This cover shuts the left wheel's well in a floor robot, and takes the push of the wheel's sprung arm. Origin on the floor at the robot's centre; x left, y ahead, z up; mm.

- Well's top edge: z 30. Arm's room: x 68.5 to 99.5, y −77.5 to 30; the wheel's room reaches x 118.
- Tyre: radius 30, x 100 to 116, axle at y −8, z 30.
- Arm's top: z 49 above the axle at x 84, pushing up to 15 N.
- Arm's spring: bore 11.9, at (84, 19), 3.9 N, upper end at z 57.4.
- Arm's pivot pins: diameter 6, at y −62, z 18, in slots open upward, 6.5 wide at the top. They must not lift out.
- Screw bosses at (106, −46) and (90, 36.6), z 30.
- Leads leave at z 30, at (68.5, −72) and (72.8, 30); others pass along x 65.5.
- Free height: z 63.5 over the tyre, 59.5 elsewhere.
- Yearly: 100,000.

A box 1.6 thick covers the arm, and an arch of radius 31.2 covers the tyre with 1.2 to spare. Both are open at z 30, so the moulding parts at its foot.

The arm's upward push and its spring bear on this piece. A rib 14 wide comes down from the roof to z 49 as the upper stop. A tapered peg, 11.7 across and 3 long, centres the spring. Two fingers reach down into the pivot slots and end 0.125 above the pins, so fitting the cover also locks the arm in.

Together, stop and spring lift with 15 + 3.9 = 19 N. They push at x 84, while the screws lie at x 98 on average, so the cover levers on its outer edge at x 118 and the screws pull with 19 × 34 / 20 = 32 N. Two 2.6 screws hold that easily. The feet are 7 wide and 2 thick; with 16 N at 5 from the wall they bend to 16 × 5 / (7 × 2² / 6) = 17 MPa, under half of ABS's yield of about 40.

Half-round notches in the foot let two leads out. Two forks on the inner side carry the passing leads, which saves separate clips. ABS suits these low loads.

The model, in FreeCAD:

```python
"""Left wheel cover, in its place on the robot. Here x runs to the right, so the brief's x values are negative on the finished piece: the right cover is drawn first, then mirrored."""

import FreeCAD as App
import Part
from FreeCAD import Vector
from math import radians, sqrt, tan

THIN = 1.6
DRAFT = 1
CLEAR = 3
AXLE_Y = -8
TYRE_D = 60
AXLE_Z = TYRE_D / 2
WORM_X = 84
ARM = 54
PIVOT_DOWN = 12
CASE_R = 19
TRUNNION_D = 6
SPRING_U = 27
SPRING_PEG = 11.3
PIVOT_Y, PIVOT_Z = AXLE_Y - ARM, AXLE_Z - PIVOT_DOWN
WELL_X0, WELL_X1, WELL_X2, WELL_REAR, WELL_FRONT, ARCH_R, ARCH_AHEAD, Z_ROOF = 68.5, 99.5, 118, -77.5, 30, 31.2, 1.6, 57.4
COVER_SCREWS = [(106, -46), (90, 36.6)]
WHEEL_LEAD_Y, DROP_LEAD_X, CLIPS_Y, CLIP_X = -72, 72.8, (-34, 10), 65.5
UP, DOWN = Vector(0, 0, 1), Vector(0, 0, -1)


def span(x0, x1, y0, y1, z, r=0):
    """A rectangular wire at height z, with corners of radius r."""
    x0, x1 = sorted((x0, x1))
    y0, y1 = sorted((y0, y1))
    if not r:
        return Part.makePolygon([Vector(x0, y0, z), Vector(x1, y0, z), Vector(x1, y1, z), Vector(x0, y1, z), Vector(x0, y0, z)])
    return Part.Wire([
        Part.makeLine(Vector(x0 + r, y0, z), Vector(x1 - r, y0, z)),
        Part.makeCircle(r, Vector(x1 - r, y0 + r, z), UP, 270, 360),
        Part.makeLine(Vector(x1, y0 + r, z), Vector(x1, y1 - r, z)),
        Part.makeCircle(r, Vector(x1 - r, y1 - r, z), UP, 0, 90),
        Part.makeLine(Vector(x1 - r, y1, z), Vector(x0 + r, y1, z)),
        Part.makeCircle(r, Vector(x0 + r, y1 - r, z), UP, 90, 180),
        Part.makeLine(Vector(x0, y1 - r, z), Vector(x0, y0 + r, z)),
        Part.makeCircle(r, Vector(x0 + r, y0 + r, z), UP, 180, 270),
    ])


def link(a, b, w, z0, z1):
    """A bar with round ends about a and b."""
    a, b = Vector(a[0], a[1], z0), Vector(b[0], b[1], z0)
    along = (b - a).normalize() * (w / 2)
    across = Vector(-along.y, along.x, 0)
    wire = Part.Wire([
        Part.makeLine(a - across, b - across),
        Part.Arc(b - across, b + along, b + across).toShape(),
        Part.makeLine(b + across, a + across),
        Part.Arc(a + across, a - along, a - across).toShape(),
    ])
    return Part.Face(wire).extrude(Vector(0, 0, z1 - z0))


def drafted(x0, x1, y0, y1, z0, z1, draft=DRAFT, r=0):
    """The rectangle at z0, narrowing toward z1."""
    x0, x1 = sorted((x0, x1))
    y0, y1 = sorted((y0, y1))
    d = abs(z1 - z0) * tan(radians(draft))
    return Part.makeLoft([span(x0, x1, y0, y1, z0, r),
                          span(x0 + d, x1 - d, y0 + d, y1 - d, z1, r - d if r else 0)], True, True)


def saddles(z1, half=5.2, draft=DRAFT):
    """The thick places of the well's walls that carry the trunnions."""
    return [drafted(x + k * 0.4, x + k * 2.9, PIVOT_Y - half, PIVOT_Y + half, AXLE_Z, z1, draft)
            for x, k in ((WELL_X0, -1), (WELL_X1, 1))]


def well_notches():
    """Half in the chassis and half in the wheel cover: the ways out for two leads."""
    return [Part.makeCylinder(2.5, 4, Vector(WELL_X0 - 3, WHEEL_LEAD_Y, AXLE_Z), Vector(1, 0, 0)),
            Part.makeCylinder(1.7, 4, Vector(DROP_LEAD_X, WELL_FRONT - 1, AXLE_Z), Vector(0, 1, 0))]


def box(grow, z1):
    return drafted(WELL_X0 - grow, WELL_X1 + grow, WELL_REAR - grow, WELL_FRONT + grow, AXLE_Z, z1, r=2 + grow)


def arch(grow):
    """The half round over the tyre, with drafted sides."""
    r = ARCH_R + grow
    k = r * sqrt(0.5)
    x = WELL_X1 - 3 - grow
    y0, y1 = AXLE_Y, AXLE_Y + ARCH_AHEAD
    rear, front = Vector(x, y0 - r, AXLE_Z), Vector(x, y1 + r, AXLE_Z)
    top0, top1 = Vector(x, y0, AXLE_Z + r), Vector(x, y1, AXLE_Z + r)
    wire = Part.Wire([
        Part.Arc(rear, Vector(x, y0 - k, AXLE_Z + k), top0).toShape(),
        Part.makeLine(top0, top1),
        Part.Arc(top1, Vector(x, y1 + k, AXLE_Z + k), front).toShape(),
        Part.makeLine(front, rear),
    ])
    solid = Part.Face(wire).extrude(Vector(WELL_X2 + 3 - x, 0, 0))
    sides = drafted(WELL_X1 - 2 - grow, WELL_X2 + grow, -60, 60, AXLE_Z, 80)
    return solid.common(sides)


def make_right_wheel_cover():
    (x0, y0), (x1, y1) = COVER_SCREWS
    cover = box(THIN, Z_ROOF + THIN).fuse(arch(THIN)).removeSplitter()
    cover = cover.multiFuse(saddles(AXLE_Z + 6)).removeSplitter()
    # fingers that shut the trunnions' slots
    cover = cover.multiFuse(saddles(PIVOT_Z + TRUNNION_D / 2 + 0.125, TRUNNION_D / 2, 0.6)).removeSplitter()
    # forks that carry the leads
    cover = cover.multiFuse([drafted(CLIP_X - 3, WELL_X0 - 0.7, y - 1, y + 1, AXLE_Z, Z_ROOF - 1.4, 0.5) for y in CLIPS_Y]).removeSplitter()
    for y in CLIPS_Y:
        cover = cover.cut(drafted(CLIP_X - 1.35, CLIP_X + 1.35, y - 1.5, y + 1.5, Z_ROOF - 1.4, 46.4, 0.5))
    cover = cover.multiFuse([link((x0, y0), (x0 - 3, y0 + 3), 7, AXLE_Z, AXLE_Z + 2),
                             link((x1, y1), (x1, y1 - 4), 7, AXLE_Z, AXLE_Z + 2)]).removeSplitter()
    cover = cover.cut(box(0, Z_ROOF)).cut(arch(0)).removeSplitter()
    # upper stop of the arm
    stop = drafted(WORM_X - 7, WORM_X + 7, AXLE_Y - 0.9, AXLE_Y + 0.9, Z_ROOF, AXLE_Z + CASE_R)
    # spring seat
    seat_r = (SPRING_PEG + 0.4) / 2
    seat = Part.makeCone(seat_r, seat_r - 3 * tan(radians(5)), 3, Vector(WORM_X, AXLE_Y + SPRING_U, Z_ROOF), DOWN)
    cover = cover.multiFuse([stop, seat]).removeSplitter()
    cover = cover.cut(Part.makeCylinder((SPRING_PEG - 2.6) / 2, 3, Vector(WORM_X, AXLE_Y + SPRING_U, Z_ROOF - 3)))
    for notch in well_notches():
        cover = cover.cut(notch)
    for x, y in COVER_SCREWS:
        cover = cover.cut(Part.makeCylinder(CLEAR / 2, 2, Vector(x, y, AXLE_Z)))
    return cover.removeSplitter()


piece = make_right_wheel_cover()

result = piece.mirror(Vector(0, 0, 0), Vector(1, 0, 0))
Part.show(result)
```
